- Rear half of a tilting camera housing under a drone's nose; it encloses the servo that tilts it.
- Datum: tilt axis (x) through the origin, y to the rear, z up; mm.
- The front half meets it on y = 0, with an outline 24.6 wide from z −11.2 to 12. It has 3.0 spigots, 0.8 high, and pilot holes for 1.4 x 5 screws at (x 6.4, z −6.6) and (−6.4, 6.6).
- Two fixed cheeks, inner faces at x ±12.9, have bearing bores of 7.65 on the axis.
- Servo: x −6 to 8.5, y −3.1 to 10.1, 6.2 thick about the axis. Its 5.0 output neck leaves to the left (+x), and the leads leave to the right. It is glued to the front half.
- The pod tilts 90°, front downward. A fixed wall stands 15.1 behind the axis.
- Servo torque peaks at 12 mN m.
- Dry use, with knocks in landing. 100,000 a year.

Splitting the housing on the tilt axis lets each half carry half of both trunnions, so neither needs a slide in its mould. It is ABS with a 1.1 mm wall, drawn to the rear.

The trunnion halves make 7.4 mm journals, with 0.25 mm of play in the cheeks. Their 5.4 mm bore passes the servo's neck on one side and the leads on the other.

The back is 12.3 mm deep and bevelled all round. Its lower rear edge sweeps a radius of about 14.6 mm and clears the fixed wall by 0.5 mm.

The glue in the front half takes the servo's torque. Ribs 0.2 mm above and below the servo take it if the glue lets go. They then bear on 8 mm of the case, so 12 mN m is only about 1.5 N. Further ribs stop it at the rear and at the right-hand end.

The screw heads sit in deep cups, 2 mm behind the joint, so 5 mm screws reach 3 mm into the front half. The front half's spigots locate in the same places.

The model, in CadQuery:

```python
"""Pod back."""

import math
import cadquery as cq

WALL, THIN, RIB_DRAFT = 1.2, 1.1, 0.6
SMALL_CLEAR = 1.6
SMALL_POCKET = 3.0
GLUE_PLAY = 0.25
SPIGOT_D = 3.0
SPIGOT_H = 0.8
SEAT_PLAY = 0.15
POD_SECTION = [(8.2, -11.2, 2), (11.4, -8, 2), (12.3, 8.6, 2), (8.8, 12, 2)]
POD_BACK_Y = 12.3
POD_CORNER_R = 0.8  # inside corners of the back half
TRUNNION_D, TRUNNION_BORE, TRUNNION_X = 7.4, 5.4, 14.4
POD_SCREWS = [(6.4, -6.6), (-6.4, 6.6)]
SERVO_X, SERVO_Y, SERVO_T = (-6.0, 8.5), (-3.1, 10.1), 6.2
SCREW_SEAT = SPIGOT_H + WALL


def whole(half):
    """An outline from its left half."""
    return [*half, *((-x, y, r) for x, y, r in reversed(half))]


def outline(corners, inset=0.0, wall=0.0):
    """The wire through corners (x, y, radius), counter-clockwise, moved inward by inset; inside a wall its corners keep half that wall's radius."""
    points, turns = [cq.Vector(x, y, 0) for x, y, _ in corners], []
    for k, (point, (*_, r)) in enumerate(zip(points, corners)):
        a, b = (point - points[k - 1]).normalized(), (points[(k + 1) % len(points)] - point).normalized()
        bend = a.getAngle(b)
        corner = point + cq.Vector(-a.y - b.y, a.x + b.x, 0) * (inset / (1 + a.dot(b)))
        radius = max(r - inset, 0.2 + wall / 2)
        run = radius * math.tan(bend / 2)
        turns.append((corner - a * run, corner + (b - a).normalized() * (radius / math.cos(bend / 2) - radius), corner + b * run))
    edges = []
    for k, (start, middle, end) in enumerate(turns):
        edges.append(cq.Edge.makeLine(turns[k - 1][2], start))
        edges.append(cq.Edge.makeThreePointArc(start, middle, end))
    return cq.Wire.assembleEdges(edges)


def pod_back(wall=0.0):
    """The pod's back half, or the room inside a wall, lofted through levels (y, inset)."""
    levels = [(-0.5 * bool(wall), wall), (POD_BACK_Y - 4 - 0.4 * wall, wall + 0.15), (POD_BACK_Y - wall, 3.4 + 0.4 * wall)]
    wires = [outline(whole(POD_SECTION), inset, wall).moved(cq.Location(cq.Plane.named("XZ", (0, y, 0)))) for y, inset in levels]
    return cq.Workplane(obj=cq.Solid.makeLoft(wires, True))


def rib(x0, x1, z0, z1, tip, root):
    """A rib that has these sizes at its tip."""
    width, height = x1 - x0, z1 - z0
    flare = 2 * (root - tip) * math.tan(math.radians(RIB_DRAFT))
    return (
        cq.Workplane("XZ", origin=((x0 + x1) / 2, tip, (z0 + z1) / 2))
        .rect(width, height)
        .workplane(offset=tip - root)
        .rect(width + flare, height + flare)
        .loft(ruled=True)
    )


def boss(x, z, tip, root, d):
    """A boss of diameter d at its tip."""
    length = root - tip
    return cq.Solid.makeCone(d / 2, d / 2 + length * math.tan(math.radians(RIB_DRAFT)), length, cq.Vector(x, tip, z), cq.Vector(0, 1, 0))


floor, half = POD_BACK_Y - THIN, SERVO_T / 2 + 0.2

# the halves of the two trunnions that lie behind the axis
trunnions = (
    cq.Workplane("YZ")
    .moveTo(0, -TRUNNION_D / 2)
    .threePointArc((TRUNNION_D / 2, 0), (0, TRUNNION_D / 2))
    .close()
    .extrude(TRUNNION_X, both=True)
)

# The trunnions are hollow: the left one for the servo's horn, the right one for the leads.
pod_bore = cq.Workplane("YZ").circle(TRUNNION_BORE / 2).extrude(TRUNNION_X + 1, both=True)

# the room, with its corners rounded but for those round its mouth
room = (
    pod_back(THIN)
    .edges()
    .filter(lambda e: e.Center().y > 0 and e.BoundingBox().ylen < 0.1)
    .fillet(POD_CORNER_R)
)

cup = pod_back().union(trunnions).cut(room).cut(pod_bore)

# the servo's pocket and the screws' cups
inside = (
    rib(-3, 3, half, half + WALL, 2, floor + 0.5)
    .union(rib(-3, 3, -half - WALL, -half, 2, floor + 0.5))
    .union(rib(SERVO_X[0] - 1.5, SERVO_X[0] - 0.3, -2, 2, 7, floor + 0.5))
    .union(rib(-WALL / 2, WALL / 2, -half - 0.5, half + 0.5, SERVO_Y[1] + GLUE_PLAY, floor + 0.5))
)
for x, z in POD_SCREWS:
    inside = inside.union(cq.Workplane(obj=boss(x, z, 0, POD_BACK_Y, SMALL_POCKET + 2 * WALL)))
cup = cup.union(inside.intersect(pod_back(THIN / 2)))

# the pockets for the screws' heads, their clearance holes and the recesses in which the spigots bottom
for x, z in POD_SCREWS:
    cup = cup.cut(cq.Workplane(obj=boss(x, z, SCREW_SEAT, POD_BACK_Y + 1, SMALL_POCKET)))
screws = cq.Workplane("XZ").pushPoints(POD_SCREWS)
cup = cup.cut(screws.circle(SMALL_CLEAR / 2).extrude(-SCREW_SEAT))
screws = cq.Workplane("XZ").pushPoints(POD_SCREWS)
cup = cup.cut(screws.circle((SPIGOT_D + SEAT_PLAY) / 2).extrude(-SPIGOT_H))

result = cup
```
